Three upright circuit boards in the sensor tower need a support at each side; please design that support. Take the tower floor's top as height zero, and measure forward from its rear edge.

Long M3 screws run through all three boards at heights 15 and 77 mm, and their rearmost spacers end 3 mm ahead of the floor's edge. The rear board's back is at 6.4 mm, and all boards hang with their lower edges 8 mm up; the tallest is 114 mm high. The floor offers one M3 thread, 17 mm from the edge and in line with the board screws.

The boards weigh 0.4 kg in all, shared by two supports, with shocks of 5 g. The tower is open to dust. Make 20 a year.

There are only 3 mm between the spacers and the floor's rear edge, so the support cannot have its foot behind the boards. I bend a simple angle from 2 mm 5052 with its foot running forward, under them.

The foot is 26 mm long. With its button-head screw it stands 3.7 mm high, and the boards begin at 8 mm. It must be screwed down before the boards go on.

The leg is 85 mm high and 16 mm wide, which leaves 8 mm above the upper screw. Its two holes are 3.4 mm, so small errors of the bend do not strain the boards.

Half the boards at 5 g push with 10 N. I take it at the middle of the tallest board, 8 + 114 / 2 = 65 mm up. The bend sees 10 x 65 / 10.7 mm³ = 61 MPa, and 5052-H32 yields at about 190, so a gusset is not needed.

CAD program (FreeCAD, mm):

```python
"""Board rack. z = 0 is the tower floor's top; x = 0 is the back of the leg, 1 mm ahead of the floor's rear edge."""

import math

import FreeCAD as App
import Part
from FreeCAD import Vector

AXLE_Z = 82
CLEAR = {2: 2.4, 3: 3.4, 4: 4.5, 5: 5.5, 6: 6.6, 8: 9, 10: 10.5}
HULL_H = 58
GASKET_T = 1
HULL_TOP = AXLE_Z + HULL_H
TOWER_FLOOR_T = 4
TOWER_Z = HULL_TOP + GASKET_T + TOWER_FLOOR_T
BOARD_HOLES = (116, 62)
BOARD_HOLE_Z = 191
RACK_W = 16
RACK_FOOT = 26
BRACKET_T = 2

SHEET_R = 2
RACK_SCREW_X = 16


def angle_profile(foot, leg, y, t=BRACKET_T, radius=SHEET_R):
    """Section of an angle whose heel is the origin: the foot runs toward -x, the leg up."""
    outer = radius + t
    s = math.sqrt(0.5)

    def bend(r):
        """Middle of the bend's arc of radius r."""
        return Vector(-outer + r * s, y, outer - r * s)

    foot_bottom, foot_top = Vector(-foot, y, 0), Vector(-foot, y, t)
    leg_back, leg_front = Vector(0, y, leg), Vector(-t, y, leg)
    outside = Vector(-outer, y, 0), Vector(0, y, outer)
    inside = Vector(-t, y, outer), Vector(-outer, y, t)
    edges = [
        Part.LineSegment(foot_bottom, outside[0]),
        Part.Arc(outside[0], bend(outer), outside[1]),
        Part.LineSegment(outside[1], leg_back),
        Part.LineSegment(leg_back, leg_front),
        Part.LineSegment(leg_front, inside[0]),
        Part.Arc(inside[0], bend(radius), inside[1]),
        Part.LineSegment(inside[1], foot_top),
        Part.LineSegment(foot_top, foot_bottom),
    ]
    return Part.Face(Part.Wire([e.toShape() for e in edges]))


RACK_HOLES = [(0, BOARD_HOLE_Z - TOWER_Z + d * BOARD_HOLES[1] / 2) for d in (-1, 1)]
RACK_H = RACK_HOLES[1][1] + 8

rack = angle_profile(RACK_FOOT, RACK_H, -RACK_W / 2).extrude(Vector(0, RACK_W, 0))
rack = rack.cut(Part.makeCylinder(CLEAR[3] / 2, BRACKET_T, Vector(-RACK_SCREW_X, 0, 0)))
for y, z in RACK_HOLES:
    rack = rack.cut(Part.makeCylinder(CLEAR[3] / 2, BRACKET_T, Vector(-BRACKET_T, y, z), Vector(1, 0, 0)))

result = rack
Part.show(result)
```
